Base of a 62 kg (laden) serving robot, 71 mm above mopped floors, in a skirt of 290 mm inside radius at this height, but only about 268 at its hem, which passes down over the base. Origin on the robot's axis, x right, y forward, mm.
- Castors below: (±100,201), (±160,−152); M6 at ±28,±22 from each.
- Posts above: M8 at (±114,±143).
- Skirt: M6 from below, radius 250, at 30°, 150°, 235°, 305° from x.
- Two drive units, fitted from below, swinging ±5°: M6 at (±146±22,110±11). Each fills x 46–238: y ±40 to x 98, then forward to 76; wheel back to −75, tail (x 136–182) to −112.
- Battery 180x130 at (0,−155), removed downward; its 30 wide strap spans y ±84 about that centre. Carrier: M6 at (±70,−155±80).
- Skids: M6 from above at radii 236 and 255, ±11° and ±43° from ahead; also (±209,−115), (±225,−104).
- Floor sensors: M6 at (±35,78), (±35,150). Cable grommets: 20 holes at (0,40), (0,120).
- Weight low down helps against toppling.
- 150 yearly.

Everything meets here, and weight this low steadies the robot, so the plate is 8 mm S235 rather than a light pressing. It is a 530 mm disc of about 8 kg after its cut-outs.

Laser cutting suits one flat outline with large windows. The window for each drive unit follows the unit's plan with about 6 mm to spare, so the unit can swing and still come out downward. Corners of 12 mm radius keep the rim about 11 mm wide at its narrowest, beside the wheels. The battery's well is 200 x 138 mm, with a notch in its front and rear edges for the strap's feet.

Castors, drive units, battery carrier and floor sensors screw into M6 threads in the plate itself. At 8 mm it gives a thread more than one diameter long, so no nuts are needed above. Posts, skirt and skids have clearance holes, because their threads are on the other side. Cut edges are drawn square in the model and are chamfered 0.3 mm after cutting, and zinc plating protects against mop water.

The model, in build123d:

```python
"""Bottom plate."""

from build123d import *

STEEL_T = 4
BASE_T = 8
BASE_R = 265
LOWER_PILLAR = (114, 143)
LUG_R = 250
LUG_ANGLES = (30, 150, 235, 305)
WHEEL_W = 36
TRACK = 440
GEAR = 80
GEAR_L = 46
GEAR_X = TRACK / 2 - 30
MOTOR_L = 62
BRAKE_L = 30
LEVER_EAR = (24, 6)
MOTOR_END = GEAR_X - GEAR_L - MOTOR_L
CHEEK_X = GEAR_X + STEEL_T
PIVOT_Y = 110
INNER_CHEEK_X = 98
WEB_X = 136
WEB_Y = 76
TAIL_Y = -112
WINDOW_PLAY = 6  # round a drive unit, which goes in and out through the bottom plate
SUPPORT_X = (INNER_CHEEK_X + CHEEK_X) / 2
SUPPORT_SCREW = (22, 11)
FRONT_CASTOR, REAR_CASTOR = (100, 201), (160, -152)  # far forward under the tray, and wide of the battery
CASTOR_SCREW = (28, 22)
SKID_ROOT = 38
SKID_SCREWS = (9, 28)
SKID_ANGLES, SIDE_SKID = (11, 43), (202, -120, 55)  # from straight ahead; x, y and heading of the one behind a wheel
BATTERY_Y = -155
BATTERY_SCREW = (70, 80)
BATTERY_WINDOW = (200, 138)
STRAP_W = 30
STRAP_SCREW = 77
GUIDE_Y, READER_Y = 100, 172  # where the brackets of guide bar and tag reader hang
SENSOR_SCREW = 35
BRACKET_SCREW = 22
SMALL_GROMMET = 20
BASE_GROMMETS = [(0, 40), (0, 120)]
CLEAR = {3: 3.4, 4: 4.5, 5: 5.5, 6: 6.6, 8: 9}
SIDES = (-1, 1)  # left, right


def four(x, y):
    return [(-x, -y), (x, -y), (x, y), (-x, y)]


def heading(angle):
    """The level way at an angle from straight ahead toward +x."""
    return Vector(0, 1, 0).rotate(Axis.Z, -angle)


def bores(points, d, plane=Plane.XY, depth=None):
    """Drills the piece in hand at points of a plane, right through or to a depth behind it."""
    with BuildSketch(plane) as circles:
        with Locations(*points):
            Circle(d / 2)
    extrude(circles.sketch, -(depth or 600), both=depth is None, mode=Mode.SUBTRACT)


def both(x, y):
    return [(side * x, y) for side in SIDES]


SUPPORT_HOLES = [(side * SUPPORT_X + x, PIVOT_Y + y) for side in SIDES for x, y in four(*SUPPORT_SCREW)]
CASTORS = both(*FRONT_CASTOR) + both(*REAR_CASTOR)
CASTOR_HOLES = [(cx + x, cy + y) for cx, cy in CASTORS for x, y in four(*CASTOR_SCREW)]
BATTERY_HOLES = [(x, BATTERY_Y + y) for x, y in four(*BATTERY_SCREW)]
BRACKET_HOLES = [p for y in (GUIDE_Y, READER_Y) for p in both(SENSOR_SCREW, y - BRACKET_SCREW)]
LUG_HOLES = [tuple(Vector(LUG_R, 0).rotate(Axis.Z, angle))[:2] for angle in LUG_ANGLES]
SKIDS = [(heading(side * angle) * (BASE_R - SKID_ROOT), side * angle) for angle in SKID_ANGLES for side in SIDES]  # inner end, heading
SKIDS += [(Vector(side * SIDE_SKID[0], SIDE_SKID[1]), side * SIDE_SKID[2]) for side in SIDES]
SKID_HOLES = [tuple(root + heading(angle) * at)[:2] for root, angle in SKIDS for at in SKID_SCREWS]

brake, cheek, tail = (x - WINDOW_PLAY for x in (MOTOR_END - BRAKE_L - LEVER_EAR[1], INNER_CHEEK_X, WEB_X))
wheel, motor, front = (size + WINDOW_PLAY for size in ((TRACK + WHEEL_W) / 2, GEAR / 2, WEB_Y))
with BuildSketch() as window:  # for a drive unit
    Polygon((brake, -motor), (tail, -motor), (tail, TAIL_Y - WINDOW_PLAY), (GEAR_X, TAIL_Y - WINDOW_PLAY), (GEAR_X, -front), (wheel, -front),
            (wheel, front), (cheek, front), (cheek, motor), (brake, motor), align=None)
    fillet(window.vertices(), 12)
    mirror(about=Plane.YZ)
with BuildSketch() as well:  # for the battery and the feet of its strap
    with Locations((0, BATTERY_Y)):
        Rectangle(*BATTERY_WINDOW)
        Rectangle(STRAP_W + 8, 2 * STRAP_SCREW + 20)
    fillet(well.vertices(), 4)
with BuildPart() as plate:
    with BuildSketch():
        Circle(BASE_R)
        add([window.sketch, well.sketch], mode=Mode.SUBTRACT)
    extrude(amount=BASE_T)
    bores(four(*LOWER_PILLAR), CLEAR[8])
    bores(LUG_HOLES + SKID_HOLES, CLEAR[6])
    bores(SUPPORT_HOLES + CASTOR_HOLES + BATTERY_HOLES + BRACKET_HOLES, 6)  # M6
    bores(BASE_GROMMETS, SMALL_GROMMET)

result = plate.part
```
